Barrel of a tether drum on a hand-cranked reel. It takes 100 m of 4 mm cable, which carries 400 V DC, in four layers.

- Two plastic flanges, 202 mm apart, close its ends. Each has a spigot 142.6 mm across and 8 long that centres the barrel.
- One flange is glued on and brings in the crank's torque, at most 5.6 N m. The other comes off when the cable is renewed.
- The cable's inner end goes in through the wall, 41 mm from mid-length, and a sleeve 9 mm across on the cable stops it from inside.
- Cable is normally wound at about 15 N.
- It comes in wet, fresh or salt, and the drum is stored damp.
- 1,500 a year.

The barrel is a plain tube with one hole, so I look for a pipe before a mould. PVC pipe of 150 × 3 mm, extruded to order because the usual sizes are 140 and 160, has a 144 mm bore, which slides over the spigots with 0.7 mm all round. It takes glue and does not corrode. Sawing to 202 mm, drilling and rounding the hole's outer edge are the only work.

The winding pressure needs checking. Four layers at 15 N press with 4 × 15 / (75 × 4) = 0.2 MPa. A PVC tube of this length, held round at its ends, buckles at about 0.36 MPa under a short load; whether it creeps in storage is to be tested. The removable flange's spigot holds its end round only once that end has given way by 0.7 mm. Until then the end is free, and a tube with one free end buckles at 0.6 × 0.36 = 0.22 MPa at best, hardly more than normal winding gives. So that spigot must be wound with tape until it fits the bore closely, and the test is to be made with that flange on and unglued. Even at 0.36 MPa the tube buckles at an average pull of 27 N, only 1.8 times the normal one, so the reel must not be used to winch in the whole cable under load.

Fifty turns fit side by side, and four layers on this diameter hold 104 m. The cable's hole is 6 mm: the cable passes freely, and the 9 mm sleeve cannot follow. The cable turns over the hole's outer edge onto the barrel; on a square edge, wear could bare 400 V on a wet drum. So that edge is rounded to a radius of 2 mm. This takes 2 of the wall's 3 mm, and the hole keeps its 6 mm on the inside, where the sleeve bears.

The part in CadQuery (millimetres):

```python
"""Drum core."""

import cadquery as cq

DRUM_W = 202
CORE_D = 150
CORE_WALL = 3
CORE_HOLE_D = 6
CORE_HOLE_X = -41
CORE_HOLE_ROUND = 2  # the cable turns over the hole's outer edge

core = (
    cq.Workplane("XY")
    .workplane(offset=-DRUM_W / 2)
    .circle(CORE_D / 2)
    .circle(CORE_D / 2 - CORE_WALL)
    .extrude(DRUM_W)
)

cable_hole = (
    cq.Workplane("XZ", origin=(0, CORE_D / 2 + 1, CORE_HOLE_X))
    .circle(CORE_HOLE_D / 2)
    .extrude(CORE_WALL + 2)
)

core = core.cut(cable_hole)
core = core.edges(">Y").fillet(CORE_HOLE_ROUND)  # the hole's outer edge lies farthest along Y

result = core
```
